Behind the visible front of a cart's utensil drawer, this wall closes the box between two sides that are 15 mm thick, 95 mm high and 260 mm apart, and holds the front and its handle. From the middle of its lower edge, the sides' 3 x 30 mm screws arrive at heights of 23.75 and 71.25 mm, 7.5 mm behind the 18 mm thick front; the front has pilot holes for 3 x 30 mm screws at ±100 mm, 47.5 mm up, and handle holes at ±56 mm, 65.75 mm up, for M4 screws into a handle tapped 9 mm deep. A 6 mm plywood bottom lies 6.9 mm above the edge and reaches 5.5 mm into the wall; the drawer holds 50 N, its catch lets go at 20 N, and 3,000 are made a year.

The wall is spruce, 260 x 95 x 15 mm, sawn, grooved and bored. Fifteen millimetres puts the sides' screws at mid-thickness, with 15 mm in its end grain beside the glue. It also suits the handle: 15 and 18 mm of wood leave 7 mm of a 40 mm M4 screw for the 9 mm thread.

The bottom sits in a groove 6.2 mm wide and 6 mm deep, which leaves 9 mm of wood behind it and 6.9 mm below. With 0.5 mm of play at the panel's edge, the joint closes before the panel touches.

Two countersunk holes take the front's screws from inside, so none show outside. The handle's screws pass through 4.5 mm holes and clamp both layers, so a pull on the handle goes straight into the box.

The model, in CadQuery:

```python
"""Drawer inner front. The origin is at the wall's centre, 47.5 mm above its lower edge; +Y is up, and +Z looks into the drawer."""

import cadquery as cq

POST_T, FRAME_T, EASE = 22, 18, 1.5  # thickness of the cart's posts, and of lighter timber such as the drawer's front; radius of eased edges
FIT = 0.2
PLAY = 0.5
BOARD_T = 9
PLY_T = 6
CASTOR_H, DECK_T, POST_L, OPENING = 75, 22, 792, 340
DECK_Z = CASTOR_H + DECK_T
TOP_Z = DECK_Z + POST_L
FRONT_RAIL_Z = 737
RECESS = (POST_T - BOARD_T) / 2  # of a wall's boards behind its posts
DRAWER_GAP, SILL_Z = 1.5, FRONT_RAIL_Z + POST_T / 2
HEAD_GAP = 5  # the front swells upward
DRAWER_H = TOP_Z - SILL_Z - DRAWER_GAP - HEAD_GAP
DRAWER_Z = SILL_Z + DRAWER_GAP + DRAWER_H / 2
SLIDE_T = 13.5
BOX_H, BOX_T, BOX_GAP, BOX_GROOVE_D, BOTTOM_Z = 95, 15, 3, 6, 761  # the box hangs clear of all wood, and can swell
BOX_W = OPENING - 2 * (FRAME_T - RECESS + SLIDE_T)
BOX_Z = SILL_Z + BOX_GAP + BOX_H / 2
PILOT, CLEARANCE = {3: 2}, {3: 3.4, 4: 4.5}
DRAWER_FRONT_PITCH = 200
HANDLE_HOLES = 112
HANDLE_THREAD = 4
SCREW_D, SCREW_L = 3, 30
LENGTH = BOX_W - 2 * BOX_T


def timber(length, width, thick, ease=EASE):
    """Planed stock about the origin, with its grain along X."""
    return cq.Workplane("XY").box(length, width, thick).edges("|X").fillet(ease)


# A groove for the drawer's bottom
groove = (
    cq.Workplane("XY")
    .box(LENGTH, PLY_T + FIT, BOX_GROOVE_D)
    .translate((0, BOTTOM_Z - BOX_Z, (BOX_T - BOX_GROOVE_D) / 2))
)

# Pilot holes in the end grain, for the screws through the drawer's sides
pilots = (
    cq.Workplane("YZ", origin=(-LENGTH / 2, 0, 0))
    .pushPoints([(-BOX_H / 4, 0), (BOX_H / 4, 0)])
    .circle(PILOT[SCREW_D] / 2)
    .extrude(SCREW_L + PLAY - BOX_T)
)

result = (
    timber(LENGTH, BOX_H, BOX_T)
    .cut(groove)
    .copyWorkplane(cq.Workplane("XY", origin=(0, 0, BOX_T / 2)))
    # Handle bolts
    .pushPoints([(x, DRAWER_Z - BOX_Z) for x in (-HANDLE_HOLES / 2, HANDLE_HOLES / 2)])
    .hole(CLEARANCE[HANDLE_THREAD])
    .copyWorkplane(cq.Workplane("XY", origin=(0, 0, BOX_T / 2)))
    # Countersunk screws into the drawer's front
    .pushPoints([(-DRAWER_FRONT_PITCH / 2, 0), (DRAWER_FRONT_PITCH / 2, 0)])
    .cskHole(CLEARANCE[SCREW_D], 2 * SCREW_D, 90)
    .cut(pilots)
    .cut(pilots.mirror("YZ"))
)
```
